- A hand lever in the corner of a push handle. Squeezed toward the top bar, it pulls a cable that lowers a lift table.
- Datum: the pivot, a fixed 5 mm pin.
- It turns between cheeks 19 mm apart, above a floor 33 mm below the pivot that must stop it at rest.
- The top bar is 28 mm in diameter; its underside is 46 mm above the pivot.
- Cable: the nipple, 7 mm in diameter and 10 mm long, sits 27 mm inboard of and 6.5 mm below the pivot, with the wire leading down. It must go in from the front; the front cheek then keeps it in.
- Needed: 7.7 mm of cable travel against up to 130 N, with no more than 60 N at the fingers.
- Used with bare or gloved hands, indoors.
- Volume: 1,500 a year.

Leverage sets the length. The nipple turns at 28 mm from the pivot and the three finger grips average 84 mm, so 130 N in the cable needs about 43 N. The cable travel takes a swing of about 16°.

The trigger is injection moulded in PA6-GF30, stiff enough for a hollow lever and in need of no finish. It is a shell 16 mm wide with a 3 mm back and 2.8 mm side walls, open toward the front. Hollow, nipple pocket and pivot hole all draw the same way, so the mould needs no slides, which keeps it affordable at this volume. Walls have 1° of draft.

A 13 mm boss surrounds the pin's hole. A 3 mm rib ties the nipple's boss to the top wall. The pocket is 7.6 mm wide, and the slot below it widens by 20° so that the wire stays straight as the trigger swings. A heel reaches down 33 mm to the floor.

Reach sets the slope of the finger part. Hand levers are kept within about 90 mm, and the grips lie 83 to 89 mm below the bar's top. With the finger part sloping 25° further down they would lie 108 to 133 mm below it, and most hands could not close the lever with the palm on the bar. The squeezed lever still clears the bar by 14 mm. That span is still to be tried with small hands and with gloves.

CAD program (build123d, mm):

```python
"""Trigger. A moulded shell about its pivot, open toward the front, the lift table's side (z = 0); its heel rests on the floor between the cheeks."""

from math import radians, tan
from build123d import *

TRIGGER_W = 16
TRIGGER_WALL = 3
TRIGGER_PIN = 5
TRIGGER_FLOOR = 33
TRIGGER_DRAFT = 1
TRIGGER_CORNER = 3
NIPPLE_AT = (-27, -6.5)
NIPPLE_D = 7
WIRE_FAN = 20
UP = (Align.CENTER, Align.CENTER, Align.MIN)
CUT = Mode.SUBTRACT


def trigger_outline(corner=0):
    fingers = [(-108, -15), (-91, -11), (-75, -9), (-58, -11)]  # within 90 of the top of the bar
    with BuildSketch() as outline:
        with BuildLine():
            back = ThreePointArc((4, 7), (-66, 12), (-139, -14))
            Polyline(back @ 1, (-132, -23), fingers[0])
            for a, b in zip(fingers, fingers[1:]):
                SagittaArc(a, b, 1.5)
            heel = Polyline(fingers[-1], (-17, -21), (-12, -TRIGGER_FLOOR), (-3, -TRIGGER_FLOOR), (8, -3), (8, 2))
            ThreePointArc(heel @ 1, (6.5, 5), back @ 0)
        make_face()
        if corner:
            fillet(outline.vertices().filter_by(lambda v: v.Y < -5), corner)
    return outline.sketch


def wire_fan(half):
    """Below the nipple: the room in which the wire swings as the trigger is pulled."""
    return [(-half, 0), (-half, -16), (half + 16 * tan(radians(WIRE_FAN)), -16), (half, 0)]


outline, sharp, hollow = trigger_outline(TRIGGER_CORNER), trigger_outline(), TRIGGER_W - TRIGGER_WALL
with BuildPart() as trigger:
    extrude(outline, TRIGGER_W, taper=TRIGGER_DRAFT)
    with BuildSketch(Plane.XY.offset(hollow)) as pocket:
        add(sharp)
        offset(amount=-TRIGGER_WALL, kind=Kind.INTERSECTION)
        Circle(TRIGGER_PIN / 2 + 4, mode=CUT)
        with Locations(NIPPLE_AT):
            Circle(NIPPLE_D / 2 + 2.5, mode=CUT)
            Rectangle(TRIGGER_WALL, 20, align=(Align.CENTER, Align.MIN), mode=CUT)  # a rib up to the top wall
            Polygon(*wire_fan(4), align=None, mode=CUT)
        fillet(pocket.vertices(), 1.5)
    extrude(amount=-hollow, taper=-TRIGGER_DRAFT, mode=CUT)
    fillet(trigger.edges().filter_by_position(Axis.Z, hollow - 0.01, hollow + 0.01), 0.8)
    Cone(TRIGGER_PIN / 2 + 0.4, TRIGGER_PIN / 2 + 0.25, TRIGGER_W, align=UP, mode=CUT)
    with BuildSketch(), Locations(NIPPLE_AT):
        Circle(NIPPLE_D / 2 + 0.3)
        Polygon(*wire_fan(1.5), align=None)
    extrude(amount=hollow, taper=TRIGGER_DRAFT, mode=CUT)

result = trigger.part
```
